Design the touch-sensitive skin for the front of a care robot's base. The tail takes the same piece, so we need 100 a year.

Datum: base centre on the floor, front at -y. Fixed parts reach y -390 at the middle and follow a curved plan; lead them by at least 4 mm, but stay within y -400. The side skins begin at y -333.5.

- Two rubber buffers, 20 mm across and 16 N/mm, are bonded behind it at x ±120, z 84.
- Switches at x ±120, z 50 trip after 1.3 mm.
- A 6 mm stiffening rib, z 60 to 66, comes in from behind and is bonded in over x ±208. Floor sensors look out at the same height, at x ±158.
- A scanner looks over the skin at z 103, across x ±238.
- When pressed, the skin moves in between a toe guard that ends at z 38 and a light strip that begins at z 116.

Shins and pushed furniture hit it at walking pace. The scanners slow the base itself to 0.1 m/s before it touches anything that they see. Once the switches have tripped and the brakes bite, it stops in 2.5 mm, at 2 m/s².

The skin must be light, tough and curved in plan, at 100 a year. Vacuum-formed 2.5 mm ABS fits: one simple form, then a router for the edges. An injection mould would not pay at this number.

It stands from z 40 to 114 and bulges most at z 74, where it reaches y -395. Above and below it falls back, so it leaves the form easily and a leg meets the middle first. Between x ±238 the upper edge drops to z 98, 5 mm under the scan plane.

At the middle it leads the fixed parts by 5 mm. Trip and braking take 3.8 mm of that, so at 0.1 m/s relay and brakes have only 12 ms to act. Time them on the first base; if they need longer, the scanners must slow it to 0.05 m/s, which gives them 60 ms.

A slit 428 mm long and 6.3 mm high takes the rib with a thin glue line and gives the floor sensors their view. The ends stop at y -336.5, which leaves 3 mm to the side skins. There are no screws, as buffers and rib are bonded.

The part in CadQuery (millimetres):

```python
"""End bumper."""

import cadquery as cq

PLAN = ((0, -1), (0.42, -0.98), (0.72, -0.93), (0.92, -0.82), (1, -0.64), (1, -0.33), (1, 0), (1, 0.33), (1, 0.64), (0.92, 0.82), (0.72, 0.93), (0.42, 0.98), (0, 1))  # half a ring, from front to rear
HULL = (-387, 387, 299, 269, 299)  # front y, rear y; half width at front, middle and rear
PANEL_T = 2.5
GLUE_LINE = 0.15
SKIRT, SKIRT_Z, BUMPER_SEAM = ((34, 3), (56, -6), (74, -8), (100, -6), (122, -3)), (40, 114), 335  # z and inset
LIDAR_NOTCH = (238, 98)
BUMPER_SLIT = (214, 60, 66)
RIB_Z = BUMPER_SLIT[1]
RIB_T = BUMPER_SLIT[2] - BUMPER_SLIT[1]
WIDE = 450  # beyond the base on every side


def hull_points():
    """The ring of points at the hull's foot, each with its normal."""
    front, rear, *v = HULL
    ring = []
    for a, b in PLAN:
        bow = v[1] + (v[2] - v[0]) * b / 2 + ((v[0] + v[2]) / 2 - v[1]) * b * b
        ring.append(cq.Vector(a * bow, (front + rear + (rear - front) * b) / 2, 0))
    ring += [cq.Vector(-p.x, p.y, 0) for p in ring[-2:0:-1]]

    def normal(k):
        along = (ring[(k + 1) % len(ring)] - ring[k]).normalized() + (ring[k] - ring[k - 1]).normalized()
        return along.cross(cq.Vector(0, 0, 1)).normalized()

    return [(p, normal(k)) for k, p in enumerate(ring)]


def loop(points):
    """A closed, symmetric curve that starts and ends at the front's middle."""
    pace = cq.Vector(1.12 * points[1].x, 0, 0)
    edge = cq.Edge.makeSpline(
        [*points, points[0]],
        tangents=[pace, pace],
        parameters=list(range(len(points) + 1)),
        scale=False,
    )
    return cq.Wire.assembleEdges([edge])


def plan(inset, z=0):
    """The base's outline at a height."""
    return loop([cq.Vector(p.x, p.y, z) - n * inset for p, n in hull_points()])


def skirt(sink):
    return cq.Workplane(obj=cq.Solid.makeLoft([plan(inset + sink, z) for z, inset in SKIRT]))


(half, notch), (low, high) = LIDAR_NOTCH, SKIRT_Z
start = BUMPER_SEAM + 1.5  # how far from the middle it begins

bumper_slit = (
    cq.Workplane("XZ", origin=(0, -start, RIB_Z + RIB_T / 2))
    .rect(2 * BUMPER_SLIT[0], RIB_T + 2 * GLUE_LINE)
    .extrude(WIDE - start)
    .edges("|Y")
    .fillet(2.9)
)

face = (
    cq.Workplane("XZ", origin=(0, -start, 0))
    .polyline([
        (-WIDE, low), (WIDE, low), (WIDE, high), (half, high),
        (half, notch), (-half, notch), (-half, high), (-WIDE, high),
    ])
    .close()
    .extrude(WIDE - start)
    .edges("|Y")
    .edges(">>Z[-2]")
    .fillet(4)
    .cut(bumper_slit)
)

result = skirt(0).intersect(face).cut(skirt(PANEL_T))
```
